Nine identical plain bearings go into each aircraft, 900 a year. Eight sit in pairs in printed nylon arms that swing 110° on 3.45 mm aluminium pins. Their housings are 5.0 mm holes with 1.1 mm of wall; at the lower end a recess 7.1 mm wide and 0.5 mm deep takes whatever carries the arm on the pin's 5.5 mm collar. The ninth sits in a 2 mm aluminium plate, also with a 5.0 mm hole, and turns on a 3.4 mm pivot. It must stand 2 mm out of that plate, where a lever with a 5.1 mm bore turns on its outside. In flight each arm bearing carries 15 N, and in a hard knock about 145 N. Dust gets in, and nobody will oil them.

Dry running on aluminium in dust, with slow part-turns, suits acetal. It is turned from bar, with seat, bore and flange in one chucking so that they run true.

The bush is 4 mm long. On a 3.5 mm bore that makes 14 mm² of bearing area: 1 MPa in flight and 10 MPa in a knock. The same length fills the 2 mm plate and leaves the 2 mm journal for the lever.

The outside is 5.06 mm for a press fit in a 5.0 mm hole. That squeezes the bore, so I start at 3.5 mm, which is 0.05 mm over the arm's pin, and expect about half of it to be left. The lever, with its 5.1 mm bore, keeps 0.04 mm on the free end.

A flange of 6.5 × 0.5 mm fills the recess's depth and covers the 5.5 mm collar. The other end has a 0.3 mm chamfer to start it in its hole.

CAD program (build123d, mm):

```python
"""Bush."""

from build123d import *

UP = (Align.CENTER, Align.CENTER, Align.MIN)
DOWN = (Align.CENTER, Align.CENTER, Align.MAX)
PRESS = 0.06
PIN_D = 3.5
BUSH_D, BUSH_L, BUSH_FLANGE, BUSH_T, BUSH_CHAMFER = 5, 4, 6.5, 0.5, 0.3

with BuildPart() as p:
    Cylinder((BUSH_D + PRESS) / 2, BUSH_L, align=UP)
    chamfer(p.edges().sort_by(Axis.Z)[-1], BUSH_CHAMFER)
    Cylinder(BUSH_FLANGE / 2, BUSH_T, align=DOWN)
    Hole(PIN_D / 2)

result = p.part
```
